- Ties a sheet-metal wing to the side wall of a robot car's upper body, so that the wing can prop the rear deck.
- The wing ends in a flat flange, square to the wall, whose edge stops 3 mm short of it.
- Measured from the line where the two planes meet, each sheet has an M3 thread 12 mm away. Both lie in one plane across that line.
- The screws are M3 x 6 with captive 9 mm washers.
- Bending errors can put the wing 1.5 mm off in any direction, and the joint must not force it back.
- Load: 20 N when the car is lifted by its deck.
- Two per car, 1,000 a year; used on the left and the right.

The joint has to accept the wing wherever it lands and then hold it by friction. An L of 1.5 mm 5052 does that, laser-cut with one bend, then tumbled and coated.

Each leg has a 6.5 mm hole 12 mm from the corner. Coated, that leaves an M3 screw about 1.7 mm each way, a little more than the error. The two legs together cover all three directions. The 9 mm washers bridge the wide holes.

Both legs are 19 mm long and 20 mm wide, with the hole on the middle line. The piece is therefore the same whichever leg goes to the wall, and one part serves both sides of the car.

At the bend, 20 N acting 12 mm away gives 240 N mm. The section modulus is 20 × 1.5² / 6 = 7.5 mm³, so the stress is 32 MPa, low for this alloy. The free corners are rounded to 3 mm, since hands reach here.

The part in FreeCAD (millimetres):

```python
"""Stay angle. Ties a wing's flange to the wall wherever the wing's bends have left it; alike at both ends and both legs."""

import FreeCAD as App
import Part
from FreeCAD import Vector
from math import sqrt

SHEET = 1.5
ANGLE_L = 20
ANGLE_LEG = 19
ANGLE_HOLE = 12
ANGLE_HOLE_D = 6.5

half = ANGLE_L / 2
bend = 2 * SHEET  # outer radius; the inner one is SHEET


def point(x, z):
    """A point of the section, at the angle's end."""
    return Vector(x, -half, z)


def bend_arc(radius):
    """The quarter circle of the bend, from the shelf to the leg."""
    mid = radius / sqrt(2)
    return Part.Arc(
        point(bend, radius - bend),
        point(bend - mid, mid - bend),
        point(bend - radius, -bend),
    ).toShape()


shelf = Part.makePolygon([
    point(bend, 0),
    point(ANGLE_LEG, 0),
    point(ANGLE_LEG, -SHEET),
    point(bend, -SHEET),
])
leg = Part.makePolygon([
    point(SHEET, -bend),
    point(SHEET, -ANGLE_LEG),
    point(0, -ANGLE_LEG),
    point(0, -bend),
])
section = Part.Face(Part.Wire([*shelf.Edges, bend_arc(SHEET), *leg.Edges, bend_arc(bend)]))
angle = section.extrude(Vector(0, ANGLE_L, 0))

# The free corners of both legs: the only edges as long as the sheet is thick
corners = [e for e in angle.Edges if abs(e.Length - SHEET) < 1e-6]
angle = angle.makeFillet(3, corners)

shelf_hole = Part.makeCylinder(
    ANGLE_HOLE_D / 2, 3 * SHEET, Vector(ANGLE_HOLE, 0, -2 * SHEET), Vector(0, 0, 1)
)
leg_hole = Part.makeCylinder(
    ANGLE_HOLE_D / 2, 3 * SHEET, Vector(-SHEET, 0, -ANGLE_HOLE), Vector(1, 0, 0)
)
angle = angle.cut(shelf_hole).cut(leg_hole)

result = angle
Part.show(result)
```
